Four solar panels stand round a buoy's deck, screwed to posts at their sides. Under the middle of each lower edge something must catch the panel if a hard push makes those fixings give.

Requirements, with radii from the buoy's axis and heights from the flat of the deck:

- The deck is HDPE and falls outward at 14.2° from radius 130.
- The panel is 17 mm thick and leans inward by 8°. Its lower rear edge lies at radius 127.7, 3 mm up, and its lower face rises outward at 8°.
- The panel must go in and out without rubbing.
- Push: 170 N on one panel.
- Trim on the deck begins at radius 162; stay inside it.
- Sun, frost and spray; 400 a year.

The section is the same across the whole width, so the cheapest way to 400 a year is a bevelled strip of HDPE, sawn into 26 mm lengths. HDPE can be hot-plate welded to the HDPE deck, without a hole in it.

The base is 28 mm long and lies on the slope. The seat's upper face is tilted 22° to that base, the sum of the deck's 14° and the panel's 8°, so it runs parallel to the panel's lower face. A gap of 1 mm lets the panel pass and closes only if the fixings give.

The seat covers the outer 11 mm of the panel's thickness. At 170 N that is 0.6 MPa over 11 x 26 mm. In front of the panel the block rises to 9 mm, and it ends at radius 160, clear of the trim.

The part in CadQuery (millimetres):

```python
"""Panel seat. Origin on the sloping deck at radius 132; x runs down the slope, z square to it."""

import math
import cadquery as cq

HULL_R = 280
FLAT_R = 130
RIM_Z = -38
DECK_SLOPE = math.degrees(math.atan2(-RIM_Z, HULL_R - FLAT_R))
SEAT_AT, SEAT_L, SEAT_W, SEAT_NOSE = 132, 29, 26, 9
SEAT_GAP = 1  # under the panel
PANEL_L = 250
PANEL_H = 17
LEAN = 8
PANEL_BACK, PANEL_Z = 127.7, 3  # lower rear edge


def tan(degrees):
    return math.tan(math.radians(degrees))


def on_deck(r):
    """A place on the sloping deck: x down the slope, z square to it."""
    return cq.Location((r, 0, -(r - FLAT_R) * tan(DECK_SLOPE)), (0, DECK_SLOPE, 0))


PANEL_PLACE = (
    cq.Location((PANEL_BACK, 0, PANEL_Z), (0, 90 - LEAN, 0))
    * cq.Location((0, 0, 0), (0, 0, 90))
    * cq.Location((0, PANEL_L / 2, 0))
)


def seat_section():
    """Corners (x, z) of the blue block under the middle of a panel's lower edge."""
    def under_panel(depth):
        place = on_deck(SEAT_AT).inverse * PANEL_PLACE * cq.Location((0, -PANEL_L / 2 - SEAT_GAP, depth))
        x, _, z = place.toTuple()[0]
        return round(x, 1), round(z, 1)

    heel, crest = under_panel(6), under_panel(PANEL_H)
    return [(heel[0], 0), (SEAT_L, 0), (SEAT_L - 2, SEAT_NOSE), crest, heel]


result = cq.Workplane("XZ").polyline(seat_section()).close().extrude(SEAT_W / 2, both=True)
```
